On a mower that works on 50-degree banks, a 10.5 kg battery stands on the flat steel lid of an oil tank, which must not be pierced. The battery measures 127 × 187 mm at its foot and is 203 mm high; a bar across its top is pulled down by two M8 rods, 106 mm to either side of the battery's centre along its longer dimension. Design what locates the battery's foot and anchors the rods, for 40 machines a year.

On the bank the battery pushes sideways with 10.5 × 9.81 × sin 50° = 79 N, and the rods need threads that don't go through the lid. One flat frame does both jobs.

It is laser-cut from 8 mm S235 and welded to the lid. The 127.6 × 187.6 mm window leaves 0.3 mm round the battery, which stands on the lid itself, so the frame only has to stop it from sliding.

The thickness comes from the M8 threads: 8 mm gives one full diameter of thread. The frame measures 143 × 236 mm. Its ends are 24 mm wide, which leaves about 8 mm of steel on each side of the tapped holes, while the long sides need only 7.7 mm.

The model, in OpenSCAD:

```openscad
// Battery tray.

$fn = 96;

SIDES = [1, -1]; // left, right
BATTERY = [127, 187, 203];
TRAY_T = 8;
BATTERY_ROD_Y = 106;
BATTERY_ROD_D = 8;
eps = 0.01;

module rounded_rectangle(x, y, r) {
    offset(r) square([x - 2 * r, y - 2 * r], center = true);
}

module tray() {
    difference() {
        linear_extrude(TRAY_T)
            rounded_rectangle(BATTERY[0] + 16, 2 * BATTERY_ROD_Y + 24, 10);
        translate([0, 0, -eps])
            linear_extrude(TRAY_T + 2 * eps)
                rounded_rectangle(BATTERY[0] + 0.6, BATTERY[1] + 0.6, 4);
        for (side = SIDES)
            translate([0, side * BATTERY_ROD_Y, -eps])
                cylinder(d = BATTERY_ROD_D, h = TRAY_T + 2 * eps);
    }
}

tray();
```
